- Guide rod through a column of foam springs that stops a launch carriage. Two columns a launcher, 400 a year.
- Datum: the rear face of the guide block, flange of its bush included. Positive is forward, mm.
- Behind it stands the column, 360 long, with a 12.5 bore. A rubber buffer closes it, with an M8 stud 14 long that screws into the rod.
- The guide block is 82 long over its flanges. Its two plastic bushes have a 12.1 bore.
- Ahead of the block sits a rebound pad, 20 long with an 11.8 bore, which must grip the rod. An M8 x 16 screw with a 2 mm washer holds it on.
- The carriage hits the buffer at 15 m/s and drives the rod 220 forward. The springs carry the braking force; the rod only guides and catches about 10 J of rebound.

The rod carries little but is struck hard: it must jump from rest when the carriage arrives. So I want it light. A 12 x 2.5 mm aluminium tube weighs about 93 g, where solid bar would weigh 141 g.

The wall is chosen for the threads too. It leaves a 7 mm bore, which takes an M8 tap without drilling, and 2 mm of metal outside the thread. Both ends are tapped 18 mm deep, for the 14 mm of stud at one end and the 14 mm of screw at the other.

The length is the sum of what sits on it: 360 for the column, 82 for the guide and 20 for the pad, which makes 462 mm. At 12 mm it has 0.1 mm of play in the bushes and stretches the pad by 0.2 mm, so that the pad stays put. Cutting and tapping stock tube needs no other machining.

The model, in FreeCAD:

```python
"""Damper rod. A tube, tapped M8 at both ends.

z = 0 is its front end, 102 ahead of the brief's datum, and z runs aft.
"""

import FreeCAD as App
import Part
from FreeCAD import Vector

DAMPER_L = 360
DAMPER_ROD = 12
DAMPER_ROD_WALL = 2.5
DAMPER_THREAD = 18
DAMPER_BUSH = (14, (20, 1))
REBOUND_PAD = (24, 20)
GUIDE = (80, 45, 8)
DAMPER_ROD_L = DAMPER_L + GUIDE[0] + 2 * DAMPER_BUSH[1][1] + REBOUND_PAD[1]


def tube(outer, bore, length):
    return Part.makeCylinder(outer / 2, length).cut(Part.makeCylinder(bore / 2, length))


rod = tube(DAMPER_ROD, DAMPER_ROD - 2 * DAMPER_ROD_WALL, DAMPER_ROD_L)
for z in (DAMPER_ROD_L - DAMPER_THREAD, 0):
    rod = rod.cut(Part.makeCylinder(4, DAMPER_THREAD, Vector(0, 0, z)))

result = rod
Part.show(result)
```
